Needed: the drive shaft of a hand winch, 50,000 a year. A crank turns it at the right end, and a pinion on it drives the drum. Positions are from the winch's mid-plane, right positive.

- Two bushes, bore 14.5 mm, from 36.3 to 49.2 mm on each side.
- Pinion, bore 14.4 mm, from 26.6 to 35.9 mm, welded on. The pair is then case hardened and plated together.
- Retaining ring for 9/16 inch shafts, just outside the right bush. Its standard groove is 13.46 mm across and 0.99 mm wide.
- Saddle 2.66 mm and crank arm 4.76 mm thick, stacked from 52.5 mm. Their holes are 14.5 mm round, with two flats 9.7 mm apart.
- M12 lock nut, 12 mm high, outside the arm.

The hand pushes with 190 N at 180 mm radius, 84 mm outboard of the saddle's seat. The winch lives outdoors, greased.

The bushes and the ring fix the diameter at 9/16 inch, 14.29 mm. The steel is 16MnCr5, which welds to the pinion and then takes a hard case for the bushes. The crank end is kept free of case.

The blank is cold headed, with its end reduced for the thread. Thread and grooves are rolled, and the flats are milled.

The flats are 9.5 mm apart and cut into the full diameter, which makes each 10.7 mm wide; on the 12 mm thread they would be only 7.3 mm. They also leave the shoulder that the nut clamps against. Here the hand's 16 N m of bending gives about 87 MPa.

The 34 N m of torque twists the ring groove at 71 MPa. A 2 mm relief, 9.7 mm across, ends the seat just inside the arm's outer face, so the nut tightens on the arm. The shaft ends at 73 mm, about 1 mm past the nut.

The part in CadQuery (millimetres):

```python
"""Shaft."""

import cadquery as cq

INCH = 25.4
WIDTH = 88
OUTER = WIDTH / 2
BUSH_HEAD = 5.2
SHAFT_D, SHAFT_LEFT, SHOULDER, SHAFT_RIGHT = 9 / 16 * INCH, -51.5, 52.5, 73
THREAD_D = 12
FLATS = 9.5
SHAFT_CHAMFER, SEAT_L, RELIEF_D, RELIEF_W = 1, 7, 9.7, 2  # saddle and arm sit on flats of the full diameter
SEAT_END = SHOULDER + SEAT_L
RING_X = OUTER + BUSH_HEAD + 0.25
GROOVE_D = 13.46
GROOVE_W = 0.99
SHAFT_GROOVES = [(RING_X, GROOVE_W, GROOVE_D), (SEAT_END, RELIEF_W, RELIEF_D)]

shaft = (
    cq.Workplane("XY", origin=(0, 0, SHAFT_LEFT))
    .circle(SHAFT_D / 2)
    .extrude(SEAT_END - SHAFT_LEFT)
    .faces(">Z")
    .workplane()
    .circle(THREAD_D / 2)
    .extrude(SHAFT_RIGHT - SEAT_END)
    .faces("<Z or >Z")
    .edges()
    .chamfer(SHAFT_CHAMFER)
)
for start, width, d in SHAFT_GROOVES:
    groove = cq.Workplane("XY", origin=(0, 0, start)).circle(SHAFT_D).circle(d / 2).extrude(width)
    shaft = shaft.cut(groove)

flats = (
    cq.Workplane("XY", origin=(0, 0, SHOULDER))
    .rarray(1, FLATS + SHAFT_D, 1, 2)
    .rect(2 * SHAFT_D, SHAFT_D)
    .extrude(SHAFT_RIGHT - SHOULDER)
)

result = shaft.cut(flats)
```
